The door closes a vacuum chamber and must be seen through. Air presses on it with 0.1 MPa, 11 kN in all, for up to 72 hours. Sections much over 5 mm sink in our shop.

Datum: centre of the chamber's flange face, y rearward.

- Opening: 301 mm wide, 345 high between 440 mm arches, corners R15. Flange: 360 x 378.
- Rubber seal: groove 6.9 mm wide and 8.4 deep, starting 1.5 mm outside the opening. It holds the door 1.4 mm off until vacuum pulls it home.
- Hinge: 6 mm pins at x -195, y 13, in 26 mm gaps centred on z ±90.
- Latch flaps at z ±105 lie 1 to 4 mm outside the right edge. Their slots run from y -13 to -21.5 and are 25.8 mm long.
- Gauge: 49 mm case, 14 mm square neck, G1/4 stem 11 mm long; it must stay upright. A 31 mm nut holds it from inside, over an O-ring 14 x 2; nut and air inlet stand 19 mm high.
- Shelves begin at y 31.

Yearly need: 3,000.

A flat 5 mm plate would see over 100 MPa here, so the door is a dish that rises 50 mm outward. Its wall is 5 mm along the pull. The dish wants to spread at its edge; a 9 mm spigot with 0.5 mm of play enters the opening, which then holds it.

Beside the seal's groove a land meets the flange and takes the air's load. For that the door must travel straight in, so the holes in the knuckles are slots, 1.4 mm longer than they are wide.

On the free edge stand two hollow catches, 25 mm long. A raised bead on the front of each takes the seal's push. It doesn't keep the flap from slipping off; the ridges on the catch's ends do, behind which the flap snaps. Between them is a finger ledge.

The gauge sits in a 51 mm pocket with a square socket that stops it turning. Clear PC is moulded from a central sprue, with a slide for each knuckle's hole.

CAD program (CadQuery, mm):

```python
"""Door."""

from math import radians, sqrt, tan
import cadquery as cq

DRAFT, FINE_DRAFT = 1, 0.6
WIDTH = 360
HEIGHT = 378
MOUTH_W, MOUTH_H, ARCH_R, MOUTH_R = 301, 345, 440, 15
PLATE = 4
RIB = 3
CELL_RIB = 2.4
CELL_R = 1
PIVOT_X, PIVOT_Y, HINGE_Z, HINGE_H = -195, 13, 90, 60
LUG_H = 17
KNUCKLE_W = 15
KNUCKLE_PLAY = 0.6
KNUCKLE_DROP, KNUCKLE_LEAN = 0.4, 0.09  # the knuckles are set off by their play, so that the door is centred as it hangs on lugs and pins
PIN_SLOT = 6.2
DOOR_T, DOOR_PARTING, DOOR_WALL, DOOR_R, DOOR_EDGE_R = 32, 18, 5, 6, 4
DOOR_GAP = 1.4  # from the flange when latched; vacuum closes it
DOOR_FACE, DISH_RISE = 2, 50
DISH_TO = DOOR_FACE + DISH_RISE
DISH_SLOPES = [(0, 286, 0.3, 22, 12), (26, 204, 14, 24, 18), (39, 136, 14, 20, 20)]  # rise, square, bulge of its sides and of its ends, corner
DISH_MIDDLE = [DISH_SLOPES[-1], (46, 80, 8, 11, 14), (DISH_RISE, 30, 0.3, 0.5, 10)]
GROOVE_IN, GROOVE_OUT, GROOVE_DEEP, GROOVE_WALL, LAND = 1.5, 8.4, 8.4, 2.4, 22  # outward from the mouth; the groove's depth
SPIGOT_H, SPIGOT_IN, SPIGOT_PLAY, SPIGOT_LEAD, SPIGOT_CORE = 9, 3.5, 0.5, 2, 1.2
LAND_FULL, GATE_MARK_D, STUB_D = 230, 26, 5
CATCH_L, CATCH_H, CATCH_FROM, CATCH_TO, BEAD = 25, 7.5, 14, 20, 1
NUB_H, NUB_AT, NUB_FROM = 0.9, 3.7, 16  # a ridge on each end of the catch, long enough for the door's travel
GRIP_L, GRIP_H, GRIP_END = 76, 10, 5
LEAF_FROM, LEAF_TO, LEAF_RIB = 7, 26, 2
GAUGE_X, GAUGE_Z, GAUGE_Y = -90, 110, 6  # y: the shoulder of its thread
GAUGE_NECK = 8
GAUGE_AF = 14
POCKET_D, POCKET_FLOOR, SOCKET_H, SOCKET_WALL, STEM_HOLE = 51, 3.5, 5, 2, 13.6  # a square socket holds the dial upright
CAP_Y = GAUGE_Y + POCKET_FLOOR
CAP_D = 31
CAP_RING_D = 14
CAP_CORD = 2
FACE_SQUEEZE = 0.2
LATCH_Z = 105
LATCH_T = 4


def rise(length, angle):
    return length * tan(radians(angle))


def forward(y, x=0, z=0):
    """A plane across the cabinet that faces the viewer."""
    return cq.Plane(origin=(x, y, z), xDir=(1, 0, 0), normal=(0, -1, 0))


def backward(y, x=0, z=0):
    """A plane across the cabinet that faces the back."""
    return cq.Plane(origin=(x, y, z), xDir=(-1, 0, 0), normal=(0, 1, 0))


def rounded(width, height, corner):
    """A rectangle with rounded corners."""
    return cq.Sketch().rect(width, height).vertices().fillet(corner).reset()


def drafted(outline, plane, height, draft=DRAFT):
    """An outline raised from a plane, with draft."""
    return cq.Workplane(plane).placeSketch(outline).extrude(height, taper=draft)


def turned(points):
    """A solid of revolution about the gauge's axis from its half section (radius, y)."""
    return (
        cq.Workplane("XY", origin=(GAUGE_X, 0, GAUGE_Z))
        .polyline(points)
        .close()
        .revolve(360, (0, 0, 0), (0, 1, 0))
    )


def bulged(x, y, reach_x, reach_y, corner):
    """Four arcs between the corners (x, y) of a rectangle."""
    outline = cq.Sketch()
    for s in (1, -1):
        outline = outline.arc((s * x, -s * y), (s * reach_x, 0), (s * x, s * y))
        outline = outline.arc((s * x, s * y), (0, s * reach_y), (-s * x, s * y))
    return outline.assemble().reset().vertices().fillet(corner).reset()


def mouth(grow=0):
    """The outline of the opening: straight sides between two arches."""
    x, top = MOUTH_W / 2 + grow, MOUTH_H / 2 + grow
    y = sqrt((ARCH_R + grow) ** 2 - x**2) + MOUTH_H / 2 - ARCH_R
    return (
        cq.Sketch()
        .segment((x, -y), (x, y))
        .arc((x, y), (0, top), (-x, y))
        .segment((-x, y), (-x, -y))
        .arc((-x, -y), (0, -top), (x, -y))
        .assemble()
        .reset()
        .vertices()
        .fillet(MOUTH_R + grow)
        .reset()
    )


def round_mouth(section):
    """A section (distance outside the mouth, y) swept once round the opening."""
    path = mouth().wires().val().moved(forward(0).location)
    return (
        cq.Workplane("XY")
        .polyline([(MOUTH_W / 2 + s, y) for s, y in section])
        .close()
        .sweep(path, transition="transformed")
    )


def dish(depth):
    """The door's low pyramid, with bowed slopes and a crowned middle; its base lies at that depth."""
    pyramid = cq.Workplane("XY")
    for sections in (DISH_SLOPES, DISH_MIDDLE):
        wires = []
        for out, square, sides, ends, corner in sections:
            outline = bulged(square / 2, square / 2, square / 2 + sides, square / 2 + ends, corner)
            wires.append(outline.wires().val().moved(forward(-depth - out).location))
        pyramid = pyramid.union(cq.Workplane(obj=cq.Solid.makeLoft(wires)))
    return pyramid


def gauge_pocket():
    """The gauge's collar outside the door, its housing inside, and the room in them."""
    r, flat, knee = POCKET_D / 2, CAP_D / 2, GAUGE_Y - GAUGE_NECK + 1
    gland, gland_y = CAP_RING_D / 2 + CAP_CORD + 0.1, CAP_Y - CAP_CORD * (1 - FACE_SQUEEZE)
    collar = turned([(0, -DOOR_T), (r + PLATE, -DOOR_T), (r + PLATE + 0.5, -DOOR_WALL), (0, -DOOR_WALL)])
    housing = turned([(0, -DISH_TO), (r + PLATE + 0.7, -DISH_TO), (r + PLATE + 0.3, -DOOR_PARTING), (r + PLATE, knee + 1.5), (flat + 1.5, CAP_Y), (0, CAP_Y)])
    room = turned([(0, -DISH_TO - 10), (r + 0.6, -DISH_TO - 10), (r, knee), (flat + 0.5, GAUGE_Y), (STEM_HOLE / 2, GAUGE_Y), (STEM_HOLE / 2, gland_y), (gland, gland_y), (gland, CAP_Y), (0, CAP_Y)])
    inner = GAUGE_AF + 0.3
    outer = inner + 2 * SOCKET_WALL
    entry = inner + 2 * rise(SOCKET_H, DRAFT)  # the socket widens toward the dial
    socket = drafted(rounded(outer, outer, SOCKET_WALL), forward(GAUGE_Y, GAUGE_X, GAUGE_Z), SOCKET_H).cut(
        drafted(cq.Sketch().rect(entry, entry), backward(GAUGE_Y - SOCKET_H, GAUGE_X, GAUGE_Z), SOCKET_H)
    )
    return collar, housing, room.cut(socket)


def door_catch():
    """A hollow catch on the door's free edge. Its bead takes the gasket's push; its nubs keep the flap shut while vacuum unloads the bead."""
    x, front, end = WIDTH / 2, -CATCH_TO, CATCH_L / 2
    catch = (
        cq.Workplane("XY")
        .polyline([(x - 1, -CATCH_FROM), (x - 1, front), (x + LATCH_T + 0.2, front), (x + LATCH_T + 0.2 + BEAD, front - BEAD), (x + LATCH_T + 0.5 + BEAD, front - BEAD),
                   (x + CATCH_H, front + 1.2), (x + CATCH_H, -NUB_FROM), (x + LATCH_T, -CATCH_FROM)])
        .close()
        .extrude(end, both=True)
    )
    nub = (
        cq.Workplane(forward(-NUB_FROM))
        .polyline([(x + NUB_AT, end), (x + CATCH_H, end), (x + NUB_AT + NUB_H + 0.5, end + NUB_H), (x + NUB_AT + NUB_H, end + NUB_H)])
        .close()
        .extrude(CATCH_TO - 1.2 - NUB_FROM)
    )
    hollow = cq.Workplane("XY", origin=(x - 2, -DOOR_PARTING, 0)).box(2 * CATCH_H, CATCH_TO, CATCH_L - 5, centered=(False, False, True))
    return catch.union(nub).union(nub.mirror("XY")).cut(hollow)


def door_grip():
    """A bowed finger ledge with end walls."""
    x = WIDTH / 2
    grip = (
        cq.Workplane(forward(-DOOR_PARTING))
        .moveTo(x + GRIP_END, -GRIP_L / 2)
        .threePointArc((x + GRIP_H, 0), (x + GRIP_END, GRIP_L / 2))
        .lineTo(x - 2, GRIP_L / 2)
        .lineTo(x - 2, -GRIP_L / 2)
        .close()
        .extrude(RIB)
    )
    wall = cq.Sketch().rect(GRIP_END + 2, RIB)
    for side in (1, -1):
        grip = grip.union(drafted(wall, backward(-DOOR_PARTING, x + GRIP_END / 2 - 1, side * (GRIP_L - RIB) / 2), GRIP_H))
    return grip


def knuckle_slot(side):
    """The pin's hole in the upper (1) or lower (-1) knuckle is long by the door's gap, so that vacuum can seat the door."""
    return (
        cq.Workplane("XY", origin=(PIVOT_X + side * KNUCKLE_LEAN, PIVOT_Y + DOOR_GAP / 2, 0))
        .slot2D(DOOR_GAP + PIN_SLOT, PIN_SLOT, 90)
        .extrude(HINGE_H, both=True)
    )


def door_hinge(side):
    """A cored leaf on the door's edge, and the hollow knuckle that reaches back to the pin."""
    span, tall = KNUCKLE_W / 2 + 1 - PIVOT_X - WIDTH / 2, HINGE_H - 2 * LUG_H - 2 * KNUCKLE_PLAY
    reach, cell = LEAF_FROM + PIVOT_Y + DOOR_GAP, (HINGE_H - CELL_RIB) / 3
    length = reach + KNUCKLE_W / 2
    core = rounded(KNUCKLE_W - 2 * RIB, tall - 2 * RIB, CELL_R)
    knuckle = (
        drafted(cq.Sketch().rect(KNUCKLE_W, tall + 2 * rise(reach, FINE_DRAFT)), backward(-LEAF_FROM, PIVOT_X, -KNUCKLE_DROP), length, FINE_DRAFT)
        .faces(">Y")
        .edges("|Z")
        .fillet(KNUCKLE_W / 2 - 0.5)
        .cut(drafted(core, forward(length - LEAF_FROM, PIVOT_X, -KNUCKLE_DROP), length))
    )
    leaf = rounded(span + RIB, HINGE_H, CELL_R)
    hollow = rounded(span - RIB, cell - LEAF_RIB, CELL_R / 2)
    x = (RIB - span - WIDTH) / 2
    hinge = drafted(leaf, backward(-DOOR_PARTING, x), DOOR_PARTING - LEAF_FROM).union(
        drafted(leaf, forward(-DOOR_PARTING, x), LEAF_TO - DOOR_PARTING)
    )
    for z in (-cell, 0, cell):
        hinge = hinge.cut(drafted(hollow, backward(-LEAF_TO, x, z), LEAF_TO - LEAF_FROM - RIB))
    return hinge.union(knuckle).cut(knuckle_slot(side))


def gasket_channel():
    """The spigot with the land that seats on the flange, the rib behind the gasket's groove, and the core behind the spigot."""
    a, b, plate, floor = GROOVE_IN - GROOVE_WALL, GROOVE_OUT + GROOVE_WALL, -DOOR_FACE - DOOR_WALL, -GROOVE_DEEP - RIB
    return [round_mouth([(-SPIGOT_IN, -DOOR_FACE), (0.12 - SPIGOT_IN, SPIGOT_H), (-SPIGOT_LEAD, SPIGOT_H), (-SPIGOT_PLAY - 0.03, DOOR_GAP + 0.4), (-SPIGOT_PLAY, 0),
                         (GROOVE_IN + 1, 0), (GROOVE_IN + 1, -DOOR_FACE)]),
            round_mouth([(a, plate), (a + 0.1, floor), (b - 0.1, floor), (b, plate)]),
            round_mouth([(-SPIGOT_IN, plate), (SPIGOT_CORE - SPIGOT_IN, plate + SPIGOT_CORE), (a - 0.05, plate + SPIGOT_CORE), (a, plate)])]


def make_door():
    collar, housing, pocket = gauge_pocket()
    spigot, channel, core = gasket_channel()
    outline = rounded(WIDTH, HEIGHT, DOOR_R)
    inside_rim = rounded(WIDTH - 2 * PLATE, HEIGHT - 2 * PLATE, DOOR_R - RIB)
    door = (
        drafted(outline, forward(-DOOR_PARTING), DOOR_T - DOOR_PARTING)
        .union(drafted(outline, backward(-DOOR_PARTING), DOOR_PARTING - DOOR_FACE))
        .faces(">Y")
        .edges()
        .fillet(DOOR_EDGE_R)
        .cut(drafted(inside_rim, backward(-DOOR_T), DOOR_T - DOOR_FACE - DOOR_WALL))
    )
    for shape in (spigot, channel, dish(DOOR_FACE + DOOR_WALL), collar):
        door = door.union(shape)
    door = door.cut(dish(DOOR_FACE).cut(housing))
    behind = cq.Workplane(backward(-DOOR_FACE - 1, GAUGE_X, GAUGE_Z)).rect(2 * POCKET_D, 2 * POCKET_D).extrude(POCKET_D)
    door = door.union(housing.intersect(behind)).cut(pocket).cut(core)

    # step outside the gasket
    step = (
        drafted(outline, forward(-DOOR_FACE), 0.8, 0)
        .cut(drafted(mouth(LAND), forward(-DOOR_FACE), 0.8, 0))
        .cut(cq.Workplane(forward(-DOOR_FACE)).rect(LAND_FULL, HEIGHT).extrude(0.8))
    )
    door = door.cut(step)
    door = door.cut(round_mouth([(GROOVE_IN - 0.08, 0), (GROOVE_IN, -GROOVE_DEEP), (GROOVE_OUT, -GROOVE_DEEP), (GROOVE_OUT + 0.08, 0)]))

    # recess round the sprue's stub
    door = door.cut(cq.Workplane(forward(-DISH_TO - DOOR_WALL)).circle(GATE_MARK_D / 2).circle(STUB_D / 2).extrude(-1))

    door = door.union(door_grip())
    catch = door_catch()
    for side in (1, -1):
        door = door.union(catch.translate((0, 0, side * LATCH_Z)))
        door = door.union(door_hinge(side).translate((0, 0, side * HINGE_Z)))
    return door


result = make_door()
```
